Joins a drone motor, its electronics pod and the arm tube. Datum: tube axis crosses rotor axis; z up, arm toward −x.

- Tube: 40 mm carbon, end at x = −51.5, vertical 4 mm hole at x = −74. Mouth no farther than x = −110.
- Motor: flat 92 mm face at z = 10; pilot 27.96 × 3 long; four M4 × 10 screws from below on a 40 mm circle at 45°, 6 mm into the motor; 3 mm dowel 1.5 long at radius 26, 225°. Its turning end screw, under 16 across, reaches 6.75 below the face.
- Motor plug, 22 × 8.4, passes down at y = 33.5.
- Pod: bore 90 with O-ring, four seats at z = −14.2 with M3 screws on an 80 mm circle at 45°, rising 8 mm; rim at z = −10.2.
- Two 4.5 mm and two 1.3 mm leads run into the tube.
- Bought seals: rubber grommets round the motor's leads in the deck and round the four leads in the neck; bonded washers, 7 across and 1 thick, under the motor screws' heads; a 28 × 1.5 O-ring round the motor's pilot, pressed to 1.2.
- Loads: 150 N up on the rotor axis, 5.2 N m about it, 5 N m tilting.
- Wet above, dry below. 1,500 a year.

Thrust and tilting together bend the tube with 150 N × 97 mm + 5 N m = 19.6 N m at the mouth, and the same piece has to keep water out of the pod. I mill it from one block of 6061-T6, bore the tube seat while the block is whole, and cut the slit last.

The barrel is 44 across on a 40 bore, 45.5 deep. A 2 mm slit frees two halves, and four M4 bolts pull them together through lugs 49 apart, with threads in the lower ones. A one-piece clamp has no loose cap. Blends of radius 20 lead from clamp to plate.

The plate is hollowed to a 3 mm deck and 3 mm walls. Under the motor's end screw the deck dips into a blind well, 7.5 deep with a 1.5 floor, so no water passes there. A 25 × 10 port lets the motor's plug through, and a 12 mm hole in the neck takes the leads. The spigot is 89.94 across, 0.06 under the pod's bore.

The part in build123d (millimetres):

```python
"""Arm mount."""

from math import cos, hypot, radians, sin
from build123d import *

LEAD_IN = 0.4
BREAK = 0.3
CLEARANCE = {3: 3.4, 4: 4.5, 5: 5.3}
PITCH = {3: 0.5, 4: 0.7, 5: 0.8}
DIAGONALS = (45, 135, 225, 315)
COVER_PCD = 80
POD_BORE = 90
BOSS_D = 10
BOSS_R = 41
BOSS_BLEND = 3.5
LEDGE_DEPTH, RIM_GAP = 4, 0.2  # the mount seats on the four bosses only, and stands clear of the rim
FACE_SEAT_DEPTH = 1.2
MOUNT_D, MOUNT_H, NECK_BLEND = 93, 20, 20
TUBE_D, BARREL_D, BARREL_BLEND = 40, 44, 1.5  # bore H7 for a 40 mm carbon arm tube
MOUTH_X, BORE_END_X, END_WALL, END_CHAMFER, SLIT_W = -97, -51.5, 2, 1.5, 2
LUG_XS = (-90, -63)
LUG_Y = 24.5
LUG_D = 8.5
LUG_BLEND = 4.5
RIVET_X, RIVET_D, SPOT_D, SPOT_DEPTH = -74, 4, 7.5, 0.5
WINDOW_PITCH, WINDOW_L, WINDOW_W, WINDOW_CORNER = 22, 10, 27, 3.5
SPIGOT_D, SPIGOT_H, MOUNT_BORE, DECK_T, COVER_THREAD = POD_BORE - 0.06, LEDGE_DEPTH + RIM_GAP, 87, 3, 9
NECK_HOLE_D = 12
PILOT_SEAT_D = 31.8
PORT_L, PORT_W, PORT_CORNER = 25, 10, 3.2  # the phase plug passes this port in the deck, so the motor comes off whole
WELL_D, WELL_DEPTH, WELL_BOSS_D, WELL_FLOOR = 18, 7.5, 32, 1.5  # the deck is shut under the shaft's end
PILOT_D = 28
PILOT_H = 3
MOTOR_PCD = 40
DOWEL_D, DOWEL_L, DOWEL_R, DOWEL_IN_BASE = 3, 6, 26, 4.5
EPOXY = 0.25
TOOTH_W = 2.8
WIRE_D = 1.2  # the motor's winding wire; the port is centred at the radius of its first turn
FIRST_TURN_R = 33.4
VARNISH = 0.03
PILOT_DEPTH, DOWEL_DEPTH = PILOT_H + BREAK, DOWEL_L - DOWEL_IN_BASE + BREAK
COIL_Y = TOOTH_W / 2 + EPOXY + VARNISH + WIRE_D / 2
PORT_Y = hypot(FIRST_TURN_R, COIL_Y)


def polar(r, angle, across=0):
    a = radians(angle)
    return r * cos(a) - across * sin(a), r * sin(a) + across * cos(a)


def drilled_depth(d, thread):
    """A blind hole runs on past its thread, to give the tap room."""
    return thread + 1.6 * PITCH[d]


COVER_SCREWS = [polar(COVER_PCD / 2, a) for a in DIAGONALS]
MOTOR_SCREWS = [polar(MOTOR_PCD / 2, a) for a in DIAGONALS]
DOWEL_AT = polar(DOWEL_R, DIAGONALS[2])
LUGS = [(x, y) for x in LUG_XS for y in (-LUG_Y, LUG_Y)]


def radius_of(vertex):
    return hypot(vertex.X, vertex.Y)


def kinks(sketch):
    """The corners of a sketch, without the points where its edges run on smoothly."""
    ends, found = [(e.position_at(t), e.tangent_at(t)) for e in sketch.edges() for t in (0, 1)], []
    for vertex in sketch.vertices():
        one, other = [tangent for point, tangent in ends if (point - Vector(vertex)).length < 1e-4]
        if abs(one.dot(other)) < 0.999:
            found.append(vertex)
    return found


def half_section(*points):
    """The outline of a turned piece from (radius, z) or (radius, z, chamfer)."""
    outline = []
    for before, here, after in zip(points[-1:] + points[:-1], points, points[1:] + points[:1]):
        corner = Vector(here[:2])
        outline += [corner + (Vector(p[:2]) - corner).normalized() * here[2] for p in (before, after)] if here[2:] else [corner]
    with BuildSketch(Plane.XZ) as section:
        with BuildLine():
            Polyline(*outline, close=True)
        make_face()
    return section.sketch


def bossed_room(d):
    """A round room with the four bosses of the cover screws."""
    with BuildSketch() as room:
        Circle(d / 2)
        with PolarLocations(BOSS_R, 4, DIAGONALS[0]):
            Circle(BOSS_D / 2, mode=Mode.SUBTRACT)
        fillet(kinks(room), BOSS_BLEND)
    return room.sketch


def mount_outline():
    with BuildSketch() as plate:
        Circle(MOUNT_D / 2)
        Rectangle(LUG_D - MOUTH_X, BARREL_D, align=(Align.MAX, Align.CENTER))
        fillet([v for v in kinks(plate) if v.X > MOUTH_X], NECK_BLEND)
        with Locations(*LUGS):
            Circle(LUG_D / 2)
        fillet([v for v in kinks(plate) if v.X > MOUTH_X], LUG_BLEND)
        with Locations((MOUTH_X, 0)):
            Rectangle(MOUNT_D, MOUNT_D, align=(Align.MAX, Align.CENTER), mode=Mode.SUBTRACT)
    return plate.sketch


def clamp_windows():
    with BuildSketch() as windows:
        with Locations((RIVET_X, 0)), GridLocations(WINDOW_PITCH, 0, 2, 1):
            RectangleRounded(WINDOW_L, WINDOW_W, WINDOW_CORNER)
    return windows.sketch


def port_outline(grown=0):
    with BuildSketch() as port:
        with Locations((0, PORT_Y)):
            RectangleRounded(PORT_L + 2 * grown, PORT_W + 2 * grown, PORT_CORNER + grown)
    return port.sketch


top, foot = MOUNT_H / 2, -MOUNT_H / 2 - SPIGOT_H
mouth = Plane.YZ.offset(MOUTH_X)
with BuildPart() as mount:
    extrude(mount_outline(), top, both=True)
    revolve(half_section((0, foot), (SPIGOT_D / 2, foot, LEAD_IN), (SPIGOT_D / 2, -top), (0, -top)), Axis.Z)
    # the barrel, blended into the plate and chamfered at its closed end
    with BuildSketch(mouth) as barrel:
        Circle(BARREL_D / 2)
        Rectangle(BARREL_D - 1, MOUNT_H)
        fillet([v for v in barrel.vertices() if abs(abs(v.Y) - top) < 0.01 and radius_of(v) < BARREL_D / 2 + 0.01], BARREL_BLEND)
        Rectangle(BARREL_D - 2, 2 * BARREL_D, mode=Mode.INTERSECT)
    extrude(amount=BORE_END_X - MOUTH_X)
    with BuildSketch() as end:
        with Locations((BORE_END_X, 0)):
            Rectangle(END_WALL, BARREL_D / 2, align=Align.MIN)
        chamfer(end.vertices().group_by(Axis.X)[-1].sort_by(Axis.Y)[-1], END_CHAMFER)
    revolve(axis=Axis.X)
    extrude(Pos(Z=foot) * bossed_room(MOUNT_BORE), top - DECK_T - foot, dir=(0, 0, 1), mode=Mode.SUBTRACT)
    # tube bore, cable way and slit
    with BuildSketch(mouth):
        Circle(TUBE_D / 2)
        Rectangle(MOUNT_D, SLIT_W)
    extrude(amount=BORE_END_X - MOUTH_X, mode=Mode.SUBTRACT)
    with Locations(Pos(X=MOUTH_X) * Rot(Y=-90)):
        CounterSinkHole(NECK_HOLE_D / 2, TUBE_D / 2 + LEAD_IN, -MOUTH_X - COVER_PCD / 2, counter_sink_angle=90)
    extrude(clamp_windows(), BARREL_D, both=True, mode=Mode.SUBTRACT)
    with Locations(Pos(RIVET_X, 0, BARREL_D / 2), Pos(RIVET_X, 0, -BARREL_D / 2) * Rot(X=180)):
        CounterBoreHole(RIVET_D / 2, SPOT_D / 2, SPOT_DEPTH, BARREL_D / 2)
    # the bolts pass through the upper lugs and screw into the lower ones
    with Locations(*LUGS):
        Hole(4 / 2)
    with Locations(*[(x, y, top) for x, y in (*LUGS, *MOTOR_SCREWS)]):
        Hole(CLEARANCE[4] / 2, top)
    # the deck parts the open motor from the sealed pod: pilot hole, well and dowel hole are blind
    with Locations((0, 0, top)):
        Cylinder(WELL_BOSS_D / 2, WELL_DEPTH + WELL_FLOOR, align=(Align.CENTER, Align.CENTER, Align.MAX))
        CounterBoreHole(WELL_D / 2, PILOT_D / 2, PILOT_DEPTH, WELL_DEPTH)
        Hole(PILOT_SEAT_D / 2, FACE_SEAT_DEPTH)
    seat_edges = [e for e in mount.edges().filter_by(GeomType.CIRCLE) if e.arc_center == Vector(0, 0, top - FACE_SEAT_DEPTH)]
    chamfer(min(seat_edges, key=lambda e: e.radius), BREAK)
    with Locations((*DOWEL_AT, top)):
        Hole((DOWEL_D + 0.1) / 2, DOWEL_DEPTH)
    extrude(Pos(Z=top) * port_outline(), DECK_T, dir=(0, 0, -1), mode=Mode.SUBTRACT)
    with Locations(*[(x, y, foot) for x, y in COVER_SCREWS]):
        Hole(3 / 2, COVER_THREAD)
        Hole((3 - PITCH[3]) / 2, drilled_depth(3, COVER_THREAD))

result = mount.part
```
